Between worm and output gear in a toy car's wheel drive, one free-running gear must take 32 to 1 from the worm and pass on 3 to 1. It turns on a fixed steel pin, 1 mm across; x runs along the pin from the worm's plane. The acetal worm is single-start, right-hand, module 0.3 and 3 mm in pitch diameter, with its axis 6.3 mm from the pin. The acetal output gear has 27 teeth of module 0.4, shifted by -0.4, between x 2.1 and 5.1, with its axis 7.2 mm from the pin; its hub, 3.1 mm across, runs on to x -1.9. Housing faces stand at x -1.65 and 5.4. Torque is 8 mNm with the motor stalled and 27 when the car is pushed by hand. Everything is greased. The yearly number is 400,000.

The ratios ask for 32 teeth of module 0.3 toward the worm and 9 of module 0.4 toward the output gear. I mould both as one piece in acetal. Nylon would wear less against the acetal on either side, but the pinion's teeth rule it out.

The worm wheel is 1.6 mm wide. Its flanks follow the worm's lead of 5.7 degrees, so they bear in the middle and not on an edge. The half of each flank that would overhang in the mould runs straight, so the tool, parted in mid-width, needs no turning core.

Nine teeth would be badly undercut, so the pinion is shifted by +0.4, which matches its mate. Pushed by hand, a pinion tooth sees 27 / 1.8 = 15 N. That is the weak spot, and it sets the material. With one tooth loaded at its tip, 12 N of this push act across it, 0.8 mm above a root 0.62 mm thick and 3 mm wide in mesh: 6 x 12 x 0.8 / (3 x 0.62²) = 50 MPa. Damp nylon yields at about 45, so it would fall short by a tenth, and a push could bend its teeth for good. Acetal bears 65, 1.3 times the need. The tool is cut for acetal's shrinkage, about 2%, which is greater than nylon's. Acetal wears faster against acetal than nylon does, so the grease is a must.

The bore is 1.1 mm. A short collar and the pinion's end leave 0.15 mm to each housing face. The web is sunk 0.6 mm, so the gate's mark stays clear of the thrust face.

CAD program (FreeCAD, mm):

```python
"""Compound gear, of acetal. The worm wheel's flanks lie on a right-hand helix at the worm's lead angle, so that they bear in the middle and not on an edge.
Drawn along z, which is the brief's x, with z = 0 in the worm's plane. The worm lies toward -y, and the output gear at 210 degrees from +x."""

import math
import FreeCAD as App
import Part
from FreeCAD import Vector

WORM_MODULE, SPUR_MODULE, PRESSURE_ANGLE, BACKLASH, SHIFT = 0.3, 0.4, 20, 0.05, 0.4
WHEEL_TEETH = 32
PINION_TEETH = 9
WORM_D = 3
LAY_ANGLE = 30
WORM_WHEEL_R = WORM_MODULE * WHEEL_TEETH / 2
WORM_WHEEL_X = (-0.8, 0.8)
WORM_WHEEL_RECESS = 0.6  # the worm wheel's web is sunk by this, on the collar's side
BOX_WALL = 0.6
BOX_CASE_X = 6
PIN_D = 1
END_PLAY = 0.15
RUNNING = 0.1


def teeth(z, module, count, shift=0, addendum=1, turn=0, backlash=BACKLASH):
    """The outline at height z of an involute gear with one tooth at the angle turn."""
    pitch, pressure = module * count / 2, math.radians(PRESSURE_ANGLE)
    base, tip, root = pitch * math.cos(pressure), pitch + module * (addendum + shift), pitch - module * (1.25 - shift)
    involute = lambda angle: math.tan(angle) - angle
    thick = module * (math.pi / 2 + 2 * shift * math.tan(pressure)) - backlash / 2
    half = lambda r: thick / (2 * pitch) + involute(pressure) - involute(math.acos(min(base / r, 1)))
    foot = max(base, root)
    edges = []
    for k in range(count):
        middle = math.radians(turn) + 2 * math.pi * k / count
        at = lambda r, side, more=0: Vector(r * math.cos(middle + more + side * half(r)), r * math.sin(middle + more + side * half(r)), z)
        if root < base:
            edges.append(Part.makeLine(at(root, -1), at(foot, -1)))
        edges.append(Part.Arc(at(foot, -1), at((foot + tip) / 2, -1), at(tip, -1)).toShape())
        edges.append(Part.makeLine(at(tip, -1), at(tip, 1)))
        edges.append(Part.Arc(at(tip, 1), at((foot + tip) / 2, 1), at(foot, 1)).toShape())
        if root < base:
            edges.append(Part.makeLine(at(foot, 1), at(root, 1)))
        edges.append(Part.makeLine(at(root, 1), at(root, -1, 2 * math.pi / count)))
    return Part.Wire(edges)


COMPOUND_FROM = WORM_WHEEL_X[0] - 0.7
GEAR_TO = BOX_CASE_X - BOX_WALL - END_PLAY

sections = []
for x in (WORM_WHEEL_X[0], 0, WORM_WHEEL_X[1]):
    skew = x * WORM_MODULE / WORM_D  # the half of a flank that would overhang in the mould runs straight
    sections.append(teeth(x, WORM_MODULE, WHEEL_TEETH, turn=270 + math.degrees(skew / 2 / WORM_WHEEL_R), backlash=BACKLASH + 2 * abs(skew)))
gear = Part.makeLoft(sections, True, True)

pinion = Part.Face(teeth(WORM_WHEEL_X[1], SPUR_MODULE, PINION_TEETH, SHIFT, 0.9, LAY_ANGLE + 180))
gear = gear.fuse(pinion.extrude(Vector(0, 0, GEAR_TO - WORM_WHEEL_X[1])))

gear = gear.cut(Part.makeCylinder(WORM_WHEEL_R - 1.2, WORM_WHEEL_RECESS, Vector(0, 0, WORM_WHEEL_X[0])))

# the collar stands on the floor of the recess
collar = Part.makeCylinder(1.4, WORM_WHEEL_X[0] + WORM_WHEEL_RECESS - COMPOUND_FROM, Vector(0, 0, COMPOUND_FROM))
gear = gear.fuse(collar)

gear = gear.cut(Part.makeCylinder((PIN_D + RUNNING) / 2, 20, Vector(0, 0, -10)))

result = gear
Part.show(result)
```
